Axle of a hand-turned rotary vise. All positions are in mm from its front end.

- 0 to 11.5: fixed for good in an aluminium arm, in an 8 mm hole. The last 1.15 mm lies under an O-ring.
- 11.65 to 30.65: turns, greased, in a head with an 8 mm bore whose hard coat closes it to about 7.975 mm.
- 30.65 to 32.25: nylon washer, 6.4 mm bore.
- 32.25 to 52.25: M6 nut, which pulls the arm up to 0.15 mm toward the head to set the drag.
- 52.25 to 59.25: crank with a D-shaped hole, 6.2 mm round, its flat 2.4 mm from the axis.
- 59.25 to 60.85: second washer.
- From 60.85: cap with M6 thread 11 mm deep, in a hole 13 mm deep.

Loads: 8.4 N·m of bending at the head's front face; about 1 N·m from the crank. Damp hands. 1,500 a year.

Running fit and corrosion decide the material. Stainless 303 needs no coating, so the turned journal keeps its size: 7.94 mm in a 7.975 mm bore leaves 0.035 mm for grease. Bending gives 8.4 N·m / 49 mm³ = 170 MPa in the journal.

The front 11.5 mm is knurled to 8.03 mm and pressed into the arm. The journal is 18.7 mm long and ends 0.45 mm inside the head. If it reached past the head, the washer would sit on its shoulder and the nut could not pull the arm in.

Behind it runs 39 mm of M6, enough for nut, crank and 8 mm of the cap. A flat 2.3 mm from the axis starts 2 mm ahead of the crank and drives it. The shaft ends in a 4 mm pin, 3 mm long, which stops at least 1.5 mm short of the floor of the cap's hole. It is turned and threaded against a centre, and then the flat is milled.

The model, in FreeCAD:

```python
"""Shaft."""

import FreeCAD as App
import Part
from FreeCAD import Vector

M6 = 6
EDGE, LEAD = 0.5, 0.7  # chamfers on the rear ends of journal and thread, and on the pressed front end
PRESS = 0.03
HEAD_L = 19
HEAD_BORE = 8  # hard anodised and greased
JOURNAL_D, JOURNAL_L, SEAT_L, TAIL_L, KEY_FLAT, DOG_D, DOG_L = 7.94, 18.7, 11.5, 42, 2.3, 4, 3
WASHER_T = 1.6
NUT_L = 20
ARM_GAP = 0.15
ARM_X = HEAD_L / 2 + ARM_GAP
NUT_X = -HEAD_L / 2 - WASHER_T - NUT_L
FLAT_START = ARM_X + SEAT_L - NUT_X - 2


def shaft_blank():
    seat_r = (HEAD_BORE + PRESS) / 2
    journal_end = SEAT_L + JOURNAL_L
    thread_end = journal_end + TAIL_L - DOG_L

    # knurled, and pressed to the floor of the arm's hole
    lead = Part.makeCone(seat_r - LEAD, seat_r, LEAD)
    seat = Part.makeCylinder(seat_r, SEAT_L - LEAD, Vector(0, 0, LEAD))

    journal = Part.makeCylinder(JOURNAL_D / 2, JOURNAL_L - EDGE, Vector(0, 0, SEAT_L))
    journal_edge = Part.makeCone(JOURNAL_D / 2, JOURNAL_D / 2 - EDGE, EDGE, Vector(0, 0, journal_end - EDGE))

    thread = Part.makeCylinder(M6 / 2, TAIL_L - DOG_L - EDGE, Vector(0, 0, journal_end))
    thread_edge = Part.makeCone(M6 / 2, M6 / 2 - EDGE, EDGE, Vector(0, 0, thread_end - EDGE))

    dog = Part.makeCylinder(DOG_D / 2, DOG_L, Vector(0, 0, thread_end))

    return lead.multiFuse([seat, journal, journal_edge, thread, thread_edge, dog]).removeSplitter()


flat = Part.makeBox(M6, M6, TAIL_L, Vector(KEY_FLAT, -M6 / 2, FLAT_START))
shaft = shaft_blank().cut(flat)

result = shaft
Part.show(result)
```
